In a heat press, this part carries the padded table above the base. The datum is the base's flat top, at the point under the centre of pressing; x runs across and y to the rear.

- The base's flat top is about 104 mm wide and starts near y = -20. It has M8 threads at x = ±33, y = -10 and 90.
- Two square tubes, 20 mm wide, run front to back at x = ±100. Their undersides lie 27 mm above the base.
- M6 studs come down through the tubes at y = -55 and 95 and take washers and nuts from below.
- The column's flange begins at y = 192.
- Load: 2,500 N downward in pressing, and up to 3,100 N that the table must carry, centred at y = 0 and shared by the two tubes.
- Indoors, dry, near room temperature.
- 20,000 a year.

The load has to come in from tubes 200 mm apart to a base top about half as wide. A single bent plate does this without welding: a floor on the base, two sides sloping out at 50 degrees, and a level wing under each tube. At 20,000 a year it can be blanked and bent in a progressive die from 5 mm S235, then powder coated. All four bends have an inside radius of 5 mm, one thickness.

The plate is 190 mm long, from y = -75 to 115, so it reaches past both pairs of studs. Each side carries up to 1,550 N, 46 mm outside the lower bend. Spread evenly, that gives 1,550 x 46 / (190 x 5² / 6) = 90 MPa. The load's centre lies 20 mm ahead of the plate's middle, so the front edge takes about 1 + 6 x 20 / 190 = 1.63 times as much, 147 MPa, still under the yield of 235.

The holes are 9 mm for the M8 bolts and 8 mm for the M6 studs, which lets the table be lined up. All of them lie on flat areas clear of the bends.

CAD program (CadQuery, mm):

```python
"""Riser."""

from math import radians, tan
import cadquery as cq

SPINE_Z = 52
BOLT_X = 33
TABLE_Z = 102
TABLE_T = 3
RAIL_X = 100
RAIL_W = 20
RAIL_Z = TABLE_Z - TABLE_T - RAIL_W
RISER_T, RISER_Y, RISER_FLOOR, RISER_ANGLE, RISER_HALF = 5, (-75, 115), 54, 50, 116
RISER_BOLTS = [(s * BOLT_X, y) for s in (-1, 1) for y in (-10, 90)]
STUD_Y = (-55, 95)
STUDS = [(s * RAIL_X, y) for s in (-1, 1) for y in STUD_Y]


def both_sides(half):
    """A symmetric outline from its right half."""
    return [*half, *((-p[0], *p[1:]) for p in reversed(half))]


def riser_face(side):
    """The sharp-cornered upper (side=1) or lower (side=-1) face line of the sheet."""
    top = RAIL_Z - SPINE_Z - RISER_T / 2
    run = (top - RISER_T / 2) / tan(radians(RISER_ANGLE))
    dz = side * RISER_T / 2
    dx = -dz * tan(radians(RISER_ANGLE / 2))
    return both_sides([
        (RISER_HALF, top + dz),
        (RISER_FLOOR + run + dx, top + dz),
        (RISER_FLOOR + dx, RISER_T / 2 + dz),
    ])


height = RAIL_Z - SPINE_Z

riser = (
    cq.Workplane("XZ", origin=(0, RISER_Y[1], 0))
    .polyline(riser_face(1) + riser_face(-1)[::-1])
    .close()
    .extrude(RISER_Y[1] - RISER_Y[0])
)

# inside of the bends
riser = (
    riser.edges("|Y")
    .filter(lambda e: abs(e.Center().x) < RISER_HALF - 1 and 1 < e.Center().z < height - 1)
    .fillet(RISER_T)
)

# outside of the bends
riser = (
    riser.edges("|Y")
    .filter(lambda e: abs(e.Center().x) < RISER_HALF - 1
            and (e.Center().z < 0.01 or e.Center().z > height - 0.01))
    .fillet(2 * RISER_T)
)

result = (
    riser.copyWorkplane(cq.Workplane("XY", origin=(0, 0, height)))
    .pushPoints(RISER_BOLTS)
    .hole(9)
    .pushPoints(STUDS)
    .hole(8)
)
```
